Base of the cross axis in a small two-axis robot; 500 a year. Heights are from its mounting plane, widths from its centreline, lengths from its drive end (mm).
- Two rails, 12 wide, 255 long, centred at ±27, undersides at 9, starting at 17. M3 screws every 25 from 32. The + rail needs a straight edge to lie against.
- Bearing blocks, 15 thick at the drive end and 11 at the far end (286), also stand at 9: two M4 at ±28.5 and two 4 mm dowels at ±22, mid-thickness.
- Supporting wall: M5 screws at ±42.5, lengths 36 and 236; 5 mm dowels at −42.5, lengths 61 and 211.
- End covers: screws at ±44, heights 5.5 and 25.5; M4 at the drive end, M3 at the far end.
- Guide blocks reach ±40.5 up to 22; above, the carriage is ±39.5, with wings from 43.
- Three sensors on the − side, at −51, M3 at height 34.3, adjustable lengthways.
- Peak thrust 475 N at height 35; carriage and payload 61 N sideways.

Everything here runs lengthways except the holes, so the body is an aluminium 6063-T6 extrusion, sawn to 286 mm and milled.

The section is an open trough, 102 x 42 mm. Its walls stop 1 mm below the carriage's wings. A T-slot in each side, 3.4 mm open and 6.2 mm wide inside, takes M3 nuts anywhere along it, which gives the sensors their adjustment.

The floor is extruded 10 mm thick under the rails and milled to 9 mm in one cut for both rails and both bearing blocks, so they share a plane. The cut leaves a 1 mm shoulder at +33 mm, against which the master rail lies. On the other side it is 0.4 mm wider, so the second rail can settle.

Thickened walls at mid-height give the upper end screws their metal; the threads are 11 mm deep. The bearing blocks' M4 holes are blind: the drill goes 8.2 mm into 9 mm. The base is relieved by 0.7 mm along its middle, so it stands on its two edges, where the M5 threads are.

CAD program (CadQuery, mm):

```python
"""Y body."""

import cadquery as cq

SIDES = (-1, 1)
PITCH = {3: 0.5, 4: 0.7, 5: 0.8}
LEAD_IN = 0.5
DOWEL_GRIP = 0.02
Y_STROKE = 150
FIXED_T, FLOAT_T = 15, 11
Y_CORE = 84  # length of the carriage's core
Y_OVERTRAVEL = 8
Y_BUFFER = 5  # how far the bumpers stand out of the carriage
Y_ROOM = Y_CORE / 2 + Y_BUFFER + Y_OVERTRAVEL
Y_HOME = FIXED_T + Y_ROOM
Y_LENGTH = Y_HOME + Y_STROKE + Y_ROOM + FLOAT_T
BODY_HALF, BODY_H, BODY_EDGE = 51, 42, 1.5
RELIEF_HALF, RELIEF = 25, 0.7
FLOOR_HALF, FLOOR_Z, LEDGE_IN, LEDGE_Z, WALL_IN, BOSS_IN, RIM_IN = 16, 4.5, 19, 10, 46, 40.8, 42.5
BOSS_Z = (21, 23.5, 29, 31)
SLOT_Z, SLOT_OPEN, SLOT_LIP, SLOT_ROOM, SLOT_DEPTH = 34.3, 3.4, 2, 6.2, 5.5
SEAT_Z, SEAT_PLAY = 9, 0.4
PORTS = [(side * 44, z) for side in SIDES for z in (5.5, 25.5)]
PORT_DEPTH = 11
MOUNT_X = 42.5
Y_MOUNTS = (36, 236)
BASE_DOWELS = [(-MOUNT_X, y) for y in (61, 211)]
RAIL_X = 27
RAIL_W = 12
RAIL_PITCH = 25
RAIL_END = 15
RAIL_START = 17
RAIL_THREAD = 5.5
END_SCREW_X = 28.5
END_DOWEL_X = 22
END_THREAD, END_DRILL, END_DOWEL_IN = 7.1, 8.2, 5  # the blocks' holes in the body are blind, and the threaded ones have a flat floor


def both_sides(half):
    """A symmetric outline from its right half, listed from the bottom up."""
    return half + [(-x, z) for x, z in reversed(half)]


def swapped(points):
    """Points for a workplane whose first axis is the second of the points."""
    return [(b, a) for a, b in points]


def seat(work, points, d, depth):
    """A bore with its lead-in."""
    return work.pushPoints(points).cskHole(d, d + 2 * LEAD_IN, 90, depth)


def tapped(work, points, d, depth):
    """A blind thread; the tap drill goes two pitches deeper."""
    return (
        work.pushPoints(points).hole(d, depth)
        .pushPoints(points).hole(d - PITCH[d], depth + 2 * PITCH[d])
    )


def reamed(work, points, d, depth):
    """A blind dowel hole; the drill goes 1 deeper."""
    return seat(work, points, d, depth).pushPoints(points).hole(round(d) - 0.2, depth + 1)


def rail_holes():
    return range(RAIL_END, round(Y_LENGTH - FLOAT_T - RAIL_START - RAIL_END), RAIL_PITCH)


def rail_threads():
    return [(side * RAIL_X, RAIL_START + y) for side in SIDES for y in rail_holes()]


def block_feet(x):
    """Screws or dowels, x from the middle, under the fixed block and then the float block."""
    return [(side * x, y) for y in (FIXED_T / 2, Y_LENGTH - FLOAT_T / 2) for side in SIDES]


def body_section():
    low, high, lip, floor = SLOT_Z - SLOT_OPEN / 2, SLOT_Z + SLOT_OPEN / 2, BODY_HALF - SLOT_LIP, BODY_HALF - SLOT_DEPTH
    under, over = SLOT_Z - SLOT_ROOM / 2, SLOT_Z + SLOT_ROOM / 2
    return both_sides([
        (RELIEF_HALF - RELIEF, RELIEF), (RELIEF_HALF, 0), (BODY_HALF - BODY_EDGE, 0), (BODY_HALF, BODY_EDGE),
        (BODY_HALF, low), (lip, low), (lip, under), (floor, under), (floor, over), (lip, over), (lip, high), (BODY_HALF, high),
        (BODY_HALF, BODY_H - BODY_EDGE), (BODY_HALF - BODY_EDGE, BODY_H), (RIM_IN, BODY_H),
        (RIM_IN, BOSS_Z[3]), (BOSS_IN, BOSS_Z[2]), (BOSS_IN, BOSS_Z[1]), (WALL_IN, BOSS_Z[0]),
        (WALL_IN, LEDGE_Z), (LEDGE_IN, LEDGE_Z), (FLOOR_HALF, FLOOR_Z)])


far_screw = 3

shoulder = RAIL_X + RAIL_W / 2
body = cq.Workplane("XZ").polyline(body_section()).close().extrude(-Y_LENGTH)

# rail seats; the master rail lies against the shoulder on +x
body = body.cut(
    cq.Workplane("XY", origin=(-SEAT_PLAY / 2, 0, SEAT_Z))
    .box(2 * shoulder + SEAT_PLAY, Y_LENGTH, LEDGE_Z, centered=(True, False, False))
)

body = body.copyWorkplane(cq.Workplane("XY", origin=(0, 0, SEAT_Z)))
body = tapped(body, rail_threads(), 3, RAIL_THREAD)
body = (
    body.pushPoints(block_feet(END_SCREW_X)).hole(4, END_THREAD)
    .pushPoints(block_feet(END_SCREW_X)).hole(4 - PITCH[4], END_DRILL)
)
body = reamed(body, block_feet(END_DOWEL_X), 4 - DOWEL_GRIP, END_DOWEL_IN)

# from below
body = body.copyWorkplane(cq.Workplane("YX"))
body = body.pushPoints([(y, side * MOUNT_X) for side in SIDES for y in Y_MOUNTS]).hole(5, LEDGE_Z)
body = seat(body, swapped(BASE_DOWELS), 5 - DOWEL_GRIP, LEDGE_Z)

# the two ends
body = tapped(body.copyWorkplane(cq.Workplane("XZ")), PORTS, 4, PORT_DEPTH)
body = tapped(
    body.copyWorkplane(cq.Workplane("ZX", origin=(0, Y_LENGTH, 0))), swapped(PORTS), far_screw, PORT_DEPTH
)

result = body
```
